We need a nut that carries a mower's cutter up and down on an M8 × 1.25 stainless screw, 20,000 a year.

It sits in a glass-filled nylon carrier, in a vertical boss 18 mm across. With z = 0 at the boss's underside, the hole is 11.94 mm wide up to z 7.5 and a little wider from there to the carrier's top at z 12. At the top of the travel the carrier meets a fixed bridge, so nothing may stand above z 12. At the bottom, the screw's hub comes up to z −6.

The nut lifts 150 N in normal use, and up to 390 N when the carrier jams or is driven against a stop, in either direction. It must not turn in the boss; the screw brings up to 0.32 N m. It moves a few times a week, without regular grease.

Brass on stainless steel runs with little grease and does not seize, and C360 is made for turning, so the nut is finished and parted off the bar in one set-up.

It goes in from below. A flange 16 mm across and 2 mm thick lies under the boss, so the load of lifting, the usual one, presses the flange against the nylon instead of pulling on the fit. The 12 mm body is a press fit in the 11.94 mm hole, and the fit holds it against turning. Whether it also holds a downward push of 390 N for years is to be tested.

The thread runs through body and flange, 13.5 mm in all, or nearly 11 turns. At 390 N the flanks see about 390 / 165 = 2.4 MPa, so wear should be slow. The body ends at z 11.5, half a millimetre below the carrier's top, and the flange stays 4 mm clear of the screw's hub.

CAD program (CadQuery, mm):

```python
"""Lead nut."""

import cadquery as cq

LEAD_D = 8
NUT_D = 12
NUT_LENGTH = 12

NUT_FLANGE = (16, 2)

# A half section (radius, height), to be revolved about z.
nut = (
    cq.Workplane("XZ")
    .polyline([
        (LEAD_D / 2, -NUT_FLANGE[1]),
        (NUT_FLANGE[0] / 2, -NUT_FLANGE[1]),
        (NUT_FLANGE[0] / 2, 0),
        (NUT_D / 2, 0),
        (NUT_D / 2, NUT_LENGTH - 1),
        (NUT_D / 2 - 0.5, NUT_LENGTH - 0.5),
        (LEAD_D / 2, NUT_LENGTH - 0.5),
    ])
    .close()
    .revolve(360, (0, 0, 0), (0, 1, 0))
)

result = nut
```
